The cylindrical pressure hull of a compact underwater ROV ends at the bow in a flat aluminium cap 110 mm across, and this part fairs it for travel at about 1 m/s and takes the bumps. The cap has one M6 hole on its axis, 11 mm deep, and the hull lies directly on a flat plate, so nothing may stand outside the 110 mm circle; 90 mm is free ahead. It must come off by hand tools after months in sea water at up to 1.5 MPa, and 40 are needed a year.

A hollow fairing would have to flood and drain, or else resist 1.5 MPa. I make this one solid, turned from acetal rod, so depth doesn't matter and a bump has no thin wall to crack. It weighs about 0.6 kg in air, but only some 0.17 kg in water.

It starts at the cap's full 110 mm, so there is no step, and rounds down over 62 mm to a shallow conical tip.

One M6 stud on the axis holds it, in a thread 17 mm deep that gives the plastic more grip than the metal cap needs. No screw heads show on the outside.

A smooth wet cone can't be gripped, so two 6 mm notches are milled parallel to the axis, 90 mm apart, for a face spanner. The tip stands 31 mm above the notches' foot, so a common spanner's short pins don't reach: it takes a flat steel bar with two pins 35 mm long, 90 mm apart, that slip into the notches. Such a bar, 8 mm thick, still goes on within the 90 mm ahead of the cap. A fine groove runs round the nose at the notches' foot.

CAD program (CadQuery, mm):

```python
"""Nose."""

import cadquery as cq

PITCH = {2: 0.4, 3: 0.5, 4: 0.7, 5: 0.8, 6: 1.0}
HULL_R = 55
NOSE_OUT = [(HULL_R, 0), (HULL_R, 22, 30), (34, 54, 22), (0, 62)]
NOSE_KEY_ANGLE, NOSE_KEY_R, NOSE_KEY_D, NOSE_KEY_Z = 115, 45, 6, 31  # two notches along the axis, for a face spanner
NOSE_SEAM_R, NOSE_SEAM = 48.3, (30.4, 31.5)  # the line round the nose at the notches' foot
NOSE_THREAD = 17


def section(outside):
    """Half the section of a turned piece, from a profile of (r, z) or (r, z, radius) that rises in z to the axis."""
    points = [c[:2] for c in outside]
    half = cq.Sketch().polygon([*points, (0, points[0][1]), points[0]])
    for corner in outside:
        if len(corner) == 3:
            r, z, radius = corner
            half = half.reset().vertices(cq.selectors.NearestToPointSelector((r, z, 0))).fillet(radius)
    return half.reset()


def tapped(body, d, depth):
    """A blind thread with its core hole, up the axis from the foot of the body."""
    return body.faces("<Z").workplane(origin=(0, 0, 0)).cboreHole(d - PITCH[d], d, depth, depth + 3 * PITCH[d])


nose = cq.Workplane("XZ").placeSketch(section(NOSE_OUT)).revolve(360, (0, 0, 0), (0, 1, 0))

seam = (
    cq.Workplane("XY", origin=(0, 0, NOSE_SEAM[0]))
    .circle(HULL_R)
    .circle(NOSE_SEAM_R)
    .extrude(NOSE_SEAM[1] - NOSE_SEAM[0])
)
keys = (
    cq.Workplane("XY", origin=(0, 0, NOSE_KEY_Z))
    .polarArray(HULL_R, NOSE_KEY_ANGLE, 360, 2)
    .slot2D(2 * (HULL_R - NOSE_KEY_R) + NOSE_KEY_D, NOSE_KEY_D)
    .extrude(NOSE_OUT[-1][1])
)
nose = nose.cut(seam).cut(keys)

result = tapped(nose, 6, NOSE_THREAD)
```
